The toy robot's right hand is a closed fist. It carries nothing, but the robot pushes itself off the floor with it, at about 3.6 N.

Take the wrist axis as datum. The wrist servo has an output disc on each side, 13 mm across, with faces 28 mm apart. Each has two M2 threads, 4 mm before and behind the axis along the arm. Stall torque is 0.4 N m. The forearm's rounded end sits between the discs, 25.3 mm thick, and reaches 10.5 mm from the axis; the hand turns 90° each way round it. When the robot is folded, a wheel stands 13 mm outward of the hand's centreline. The palm faces the body and the thumb the chest.

We need 20,000 a year, for dry indoor play.

Both discs turn together, so one hollow ABS moulding can bridge them and no second half is needed. Two ears, 16 mm wide, reach 8 mm past the axis and are screwed to the discs. At stall each screw sees 0.4 N m / 2 / 8 mm = 25 N.

The hand itself starts 11.8 mm from the axis, which leaves 1.3 mm to the forearm's end through the whole turn. It is open toward the wrist, with walls of about 1.6 mm, so a single core forms the inside. For that core the ears' inner faces lean 0.6° and open toward their tips.

On the outer side it stays within 10 mm of the centreline, clear of the wheel. Four ridges, 3.6 mm wide at 4.3 mm pitch, curl over the end as fingers and bring the length to 27.7 mm from the wrist. A short block on the palm side makes the thumb. Solid, it would be up to about 3.5 mm thick, over twice the wall, and its face would show a sink mark. So the core reaches into it from the wrist side and leaves a wall of 1.6 mm.

CAD program (CadQuery, mm):

```python
"""Right fist. The wrist axis runs along z at x = 0, y = 153; the fingers end toward +y, the palm faces +x and the thumb lies toward -z."""

from math import radians, tan
import cadquery as cq

WALL = 1.6  # shells
DRAFT = 1  # degrees
M2_CLEAR = 2.3
WRIST_Y = 153
FIST_END = 180
MICRO_FACE = 14
MICRO_PCD = 8
SHELL_DRAFT = 0.6


def both(half):
    """The whole of an outline that is symmetric about its first axis."""
    return [*half, *((u, -v) for u, v in reversed(half))]


def front_view(x0, x1, z0, z1, y0, y1, draft, radius=0):
    """A rectangle in (x, z) with rounded corners, extruded along y; it narrows toward the end."""
    sketch = cq.Sketch().rect(z1 - z0, x1 - x0)
    if radius:
        sketch = sketch.vertices().fillet(radius)
    root = cq.Workplane("ZX", origin=((x0 + x1) / 2, y0, (z0 + z1) / 2))
    return root.placeSketch(sketch).extrude(y1 - y0, taper=draft)


EAR = 8
FIST_START = WRIST_Y + 11.8


def fist_body(wall):
    top = MICRO_FACE + WALL - 1.1 * wall
    profile = [(FIST_START - bool(wall), top), (FIST_START + 2, top - 0.05), (FIST_START + 8, top - 5), (FIST_END - wall, top - 6.4)]
    side = cq.Workplane("YZ").polyline(both(profile)).close().extrude(15, both=True).edges("|X and >Y").fillet(3 - wall)
    return side.intersect(front_view(wall - 10.5, 10 - wall, -20, 20, FIST_START - 2, FIST_END + 1, 3))


def make_ear():
    """The ear on the +z side; its inner face leans by the shell's draft."""
    y0, y1 = WRIST_Y - EAR, FIST_START + 1
    z0, z1 = (MICRO_FACE - (y - WRIST_Y - 4) * tan(radians(SHELL_DRAFT)) for y in (y0, y1))
    top = MICRO_FACE + WALL
    return (
        cq.Workplane("YZ")
        .polyline([(y0, z0), (y1, z1), (y1, top), (y0, top)])
        .close()
        .extrude(EAR, both=True)
        .edges("|Z and <Y")
        .fillet(EAR - 0.5)
    )


def make_left_fist():
    """A closed hand, with the palm toward the body and the thumb toward the chest."""
    fist = fist_body(0)
    for z in (-6.45, -2.15, 2.15, 6.45):  # the four fingers, curled over the end
        fist = fist.union(front_view(-11, 7, z - 1.8, z + 1.8, FIST_START, FIST_END + 0.7, DRAFT, 1.2))
    fist = fist.union(front_view(-11.6, -5, -13.2, -3, FIST_START, FIST_START + 10, 4, 2))  # thumb
    ear = make_ear()
    fist = fist.union(ear).union(ear.mirror("XY"))
    holes = (
        cq.Workplane("XY", origin=(0, WRIST_Y, 0))
        .pushPoints([(0, MICRO_PCD / 2), (0, -MICRO_PCD / 2)])
        .circle(M2_CLEAR / 2)
        .extrude(20, both=True)
    )
    fist = fist.cut(fist_body(WALL)).cut(holes)
    # the core reaches into the thumb
    core = front_view(-11.6 + WALL, -5 - WALL, -13.2 + WALL, -3 - WALL, FIST_START - 0.1, FIST_START + 10 - WALL, 4, 1)
    return fist.cut(core)


part = make_left_fist()

result = part.mirror("YZ")
```
